- Weather cover over a spraying drone's nose electronics; 2,000 a year.
- Datum: centre plane, front beam's centre line, tray floor; x right, y forward, z up, in mm.
- Tray rim to meet, from y 16 forward: z 57 as far as y 130, falling to z 18 at y 155 and level from there.
- Behind the tray lies the front beam, its top at z 28. The fan draws its air in over the beam, under the cover's back edge: leave that way open.
- Four tray posts end at (±113, 36, 112) and (±82, 164, 90). 2.9 mm thread-forming screws come up through them, 10.5 mm proud.
- Underneath: controller and fan, x ±46, y 29 to 121, up to z 70; power boards, x 47 to 115 on each side, y 45 to 135; cables up to z 80.
- A lidar, x ±55, y 168 to 230, z 0 to 69, must look out forward.
- Keep clear: antenna masts, inner faces at x ±138, y -19 to 45; the antennas on top of them, which reach in to x ±133 from z 127 up; the weighed tank at y -29.
- Sun, rain, spray and hosing. All that stands under the cover is sealed.

A large shell that lives in the sun and must shed water points to injection-moulded ASA, which keeps its colour outdoors. The wall is 2.5 mm, thinning to 2.3 mm on the roof's sloping flanks, and the sides lean by 4° so that the cover leaves its mould.

Beside the antenna masts the outline draws in to x ±129, which leaves 9 mm. At the antennas' height the sides have leaned in to x ±124, which leaves 9 mm there too. The rear wall stands at y -20, also 9 mm from the tank, so it cannot disturb the weighing. Further forward the cover widens over the boards.

The roof falls from the middle to the sides and toward the nose, so rain runs off. The lower edge follows the tray's step. At the back it stands free, 29 mm above the beam, and lets in the fan's air; water can enter there too, so the cover sheds rain but does not seal. An opening in the nose, 112 mm wide at its top, clears the lidar.

Four bosses hang from the roof onto the posts. Their pilot holes are 14 mm deep and open downward, so no screw head or hole shows on the wet side.

CAD program (build123d, mm):

```python
"""Front cover, in the aircraft's coordinates: the brief's datum lies at y 260 and z 548."""

import math
from build123d import *

PILOT = 2.4  # for 2.9 thread-forming screws in plastics
UP = Vector(0, 0, 1)
COVER_WALL = 2.5
COVER_LEAN = 4
COVER_PLAN = [(60, 240, 20), (90, 245, 20), (128, 247, 12), (129, 304, 14), (161, 323, 9), (136, 392, 60), (104, 458, 20), (70, 476, 16)]
COVER_ROOF = [(222, 718, 66, 713, 668), (320, 700, 66, 696, 654), (400, 679, 66, 675, 637), (486, 651, 60, 647, 613)]  # y, crown, crease (x, z), eaves
COVER_RIM = [(200, 605), (390, 605), (415, 566), (520, 566)]
FLOOR_Z = 548
FRONT_WELLS = [(s * x, y, z) for s in (-1, 1) for x, y, z in ((113, 296, 660), (82, 424, 638))]
LIDAR_HALF = 55
LIDAR_Y = (428, 490)
LIDAR_H = 69


def at_z(z):
    return Plane.XY.offset(z)


def at_x(x):
    """Sketch plane with the coordinates (y, z); it faces +x."""
    return Plane.YZ.offset(x)


def at_y(y):
    """Sketch plane with the coordinates (x, z); it faces -y."""
    return Plane.XZ.offset(-y)


def slope(degrees):
    return math.tan(math.radians(degrees))


def anticlockwise(points):
    area = sum(a[0] * b[1] - b[0] * a[1] for a, b in zip(points, [*points[1:], points[0]]))
    return list(points) if area > 0 else list(points)[::-1]


def rounded(points, r=0.0, closed=True):
    """Lines and arcs through corners (x, y) or (x, y, radius)."""
    spots, count, runs = [Vector(p[0], p[1]) for p in points], len(points), []
    for k, p in enumerate(points):
        radius = (p[2] if len(p) > 2 else r) if closed or 0 < k < count - 1 else 0
        here = spots[k]
        back, on = (spots[k - 1] - here).normalized(), (spots[(k + 1) % count] - here).normalized()
        half = math.radians(back.get_angle(on)) / 2
        if radius <= 0 or half > 1.569:
            runs.append([here])
            continue
        leg, rise = radius / math.tan(half), radius / math.sin(half) - radius
        runs.append([here + back * leg, here + (back + on).normalized() * rise, here + on * leg])
    edges = []
    for k, run in enumerate(runs):
        if len(run) == 3:
            edges.append(Edge.make_three_point_arc(*run))
        if (closed or k < count - 1) and (runs[(k + 1) % count][0] - run[-1]).length > 1e-5:
            edges.append(Edge.make_line(run[-1], runs[(k + 1) % count][0]))
    return Wire(edges)


def outline(points, r=0.0, on=Plane.XY):
    return Face(rounded(anticlockwise(points), r)).moved(on.location)


def disc(d, x=0.0, y=0.0, on=Plane.XY):
    return Face(Wire.make_circle(d / 2)).moved(on.location * Pos(x, y))


def both_sides(half):
    """The whole outline from its half at x >= 0."""
    return [*half, *[(-p[0], *p[1:]) for p in half[::-1] if p[0]]]


def inset(points, by):
    """The corners of an outline, moved inward; their radii follow."""
    points, moved = anticlockwise(points), []
    for k, p in enumerate(points):
        here, before, after = (Vector(*q[:2]) for q in (p, points[k - 1], points[(k + 1) % len(points)]))
        one, two = UP.cross((here - before).normalized()), UP.cross((after - here).normalized())
        new = here + (one + two) * (by / (1 + one.dot(two)))
        moved.append((new.X, new.Y, *[max(r - math.copysign(1, one.cross(two).Z) * by, 0.6) if r else 0 for r in p[2:]]))
    return moved


def prism(face, length, draft=0.0):
    """The face drawn out along its normal (against it, if the length is negative), narrowing by the draft."""
    face = face if length > 0 else -face
    plane = Plane(face)
    if not draft:
        return Solid.extrude(face, plane.z_dir * abs(length))
    flat = Face(face.outer_wire().transform_shape(plane.forward_transform))
    flat = flat if flat.normal_at().Z > 0 else -flat
    return Solid.extrude_taper(flat, (0, 0, abs(length)), draft).moved(plane.location)


def below(profile, drop=0.0):
    """All that lies under a line (y, z) drawn on the aircraft's side."""
    line = [(y, z - drop) for y, z in profile]
    return prism(outline([*line, (line[-1][0], 300), (line[0][0], 300)], on=at_x(-300)), 600)


def boss(x, y, mouth, root, depth=11):
    """Outside and pilot hole of a boss for a thread-forming screw."""
    way = math.copysign(1, root - mouth)
    return prism(disc(6 + 2 * abs(root - mouth) * slope(0.6), x, y, at_z(root)), mouth - root, 0.6), prism(disc(PILOT + 0.1, x, y, at_z(mouth)), way * depth, 0.5)


def front_hull(by):
    """The blue cover's outside, or with by the room under it."""
    rim, plan = COVER_RIM[0][1], both_sides(COVER_PLAN)
    level = lambda z: outline([(*p[:2], q[2]) for p, q in zip(inset(plan, by + (z - rim) * slope(COVER_LEAN)), inset(plan, by))], on=at_z(z))
    roofs = [outline(both_sides([(0, crown - by, 400), (x, z - by, 14), (175, eaves - 1.1 * by), (175, 540)]), on=at_y(y)) for y, crown, x, z, eaves in COVER_ROOF]
    with BuildPart() as hull:
        loft([level(550 - by), level(730)], ruled=True)
        loft(roofs, mode=Mode.INTERSECT)
        fillet([e for e in hull.edges() if e.bounding_box().min.Z > 612 and (e @ 0.5).Z > 612 and on_eaves(hull.part, e)], 8 - by)
    return hull.part


def on_eaves(part, edge):
    """Whether an edge lies between a roof and a wall."""
    rises = [abs(f.normal_at(edge @ 0.5).Z) for f in part.faces() if any(edge.is_same(e) for e in f.edges())]
    return min(rises) < 0.3 < max(rises)


def lidar_notch():
    return prism(outline(both_sides([(LIDAR_HALF + 5.5, 540), (LIDAR_HALF + 1, FLOOR_Z + LIDAR_H + 1, 5)]), on=at_y(LIDAR_Y[0] + 25)), -90)


bosses = [boss(x, y, z, 725, 14) for x, y, z in FRONT_WELLS]
with BuildPart() as cover:
    add(front_hull(0))
    add(front_hull(COVER_WALL).cut(*[b[0] for b in bosses]), mode=Mode.SUBTRACT)
    add([below(COVER_RIM), lidar_notch(), *[b[1] for b in bosses]], mode=Mode.SUBTRACT)

result = cover.part
```
